Twelve separately wound teeth close into a servo motor's stator core, 46 mm long, and 91 of this sheet build up one tooth, closed by an end sheet that is pierced through where this one has pegs, which parts it from the next stack in the die; 1092 go into a motor, so about 22 million are needed a year. Measured from the shaft's axis and the tooth's centreline, it covers 30°, faces a 46 mm rotor across a 0.5 mm gap, fills a housing that is bored 75 mm and shrunk on over the teeth's 75.08 mm diameter, takes a 1.6 mm insulator peg at 35.2 mm radius, and clears a 2 mm housing pin whose tip reaches in to 36.75 mm, centred 1.1 mm inside one side joint. It must leave room for 31 turns of 0.85 mm wire and carry flux that alternates at 250 Hz, or 500 Hz at top speed, while the tooth takes a twelfth of 7.17 N m. All the teeth come from one press tool.

At 250 to 500 Hz solid iron would heat, so the tooth is stamped from 0.5 mm electrical steel. Two 1.5 mm pegs, half sheared and 0.02 mm oversize, press into the next sheet, and the stack leaves the die in one piece.

The stem is 6.6 mm wide and the shoe 9.6 mm. The winding lies round the stem, between the shoe and the yoke, which starts 33 mm out. A round tongue of 0.8 mm radius on one joint enters a groove on the next tooth and lines up the ring. The peg's hole is 1.7 mm, for an easy fit.

The notch for the housing pin is 2.2 mm wide, 0.1 mm clear each side. With one tool every tooth gets it, though only one tooth uses it. It leaves 2.4 mm of yoke at that joint, less than the 3.3 mm that half the stem would ask, and I accept some saturation there.

CAD program (CadQuery, mm):

```python
"""Stator lamination."""

import math
import cadquery as cq

BORE = 75
TEETH = 12
SHEET, PUNCH_R = 0.5, 0.3
TOOTH_PITCH = 360 / TEETH
STATOR_OD, STATOR_BORE = BORE + 0.08, 47  # the body is shrunk on at 120 C and closes the ring of teeth
STEM_W, SHOE_W, SHOE_X, YOKE_X = 6.6, 9.6, 24.6, 33
TONGUE_R, TONGUE_AT = 0.8, 35.7
TOOTH_DIMPLE_D, TOOTH_DIMPLES = 1.5, [(26.5, 0), (32, 0)]
DIMPLE_TIGHT = 0.02
NOTCH_W, NOTCH_X = 2.2, 36.6  # in the back of each tooth; a pin in the body enters one, clocks the stator and keeps it from turning
PEG_HOLE = 1.7
PEG_X = 35.2


def polar(r, angle):
    return r * math.cos(math.radians(angle)), r * math.sin(math.radians(angle))


def tooth_outline(t):
    """One tooth with its piece of the yoke."""
    half = TOOTH_PITCH / 2
    yoke_y = YOKE_X * math.tan(math.radians(half))
    tip_x = math.sqrt((STATOR_BORE / 2) ** 2 - (SHOE_W / 2) ** 2)
    return (
        cq.Workplane("XY")
        .moveTo(tip_x, -SHOE_W / 2)
        .lineTo(SHOE_X, -SHOE_W / 2)
        .lineTo(SHOE_X, -STEM_W / 2)
        .lineTo(YOKE_X, -STEM_W / 2)
        .lineTo(YOKE_X, -yoke_y)
        .lineTo(*polar(STATOR_OD / 2, -half))
        .threePointArc((STATOR_OD / 2, 0), polar(STATOR_OD / 2, half))
        .lineTo(YOKE_X, yoke_y)
        .lineTo(YOKE_X, STEM_W / 2)
        .lineTo(SHOE_X, STEM_W / 2)
        .lineTo(SHOE_X, SHOE_W / 2)
        .lineTo(tip_x, SHOE_W / 2)
        .threePointArc((STATOR_BORE / 2, 0), (tip_x, -SHOE_W / 2))
        .close()
        .extrude(t)
        .edges("|Z")
        .filter(lambda e: min(abs(abs(e.Center().y) - w / 2) for w in (STEM_W, SHOE_W)) < 0.01)
        .fillet(PUNCH_R)
    )


def tooth_blank(t):
    """A tongue on one side keys into the neighbour's groove."""
    half = TOOTH_PITCH / 2
    tongue = cq.Workplane("XY").moveTo(*polar(TONGUE_AT, half)).circle(TONGUE_R).extrude(t)
    groove = cq.Workplane("XY").moveTo(*polar(TONGUE_AT, -half)).circle(TONGUE_R).extrude(t)
    notch = (
        cq.Workplane("XY")
        .box(NOTCH_W, 2 * NOTCH_W, t, centered=(False, True, False))
        .edges("|Z")
        .fillet(PUNCH_R)
        .translate((NOTCH_X, 0, 0))
        .rotate((0, 0, 0), (0, 0, 1), half)
    )
    peg_hole = cq.Workplane("XY").moveTo(PEG_X, 0).circle(PEG_HOLE / 2).extrude(t)
    return tooth_outline(t).union(tongue).cut(notch).cut(groove).cut(peg_hole)


t = SHEET
dimples = TOOTH_DIMPLES
d = TOOTH_DIMPLE_D

hollows = cq.Workplane("XY").pushPoints(dimples).circle(d / 2).extrude(t / 2)
bosses = (
    cq.Workplane("XY")
    .workplane(offset=t)
    .pushPoints(dimples)
    .circle((d + DIMPLE_TIGHT) / 2)
    .extrude(t / 2)
)

result = tooth_blank(t).cut(hollows).union(bosses)
```
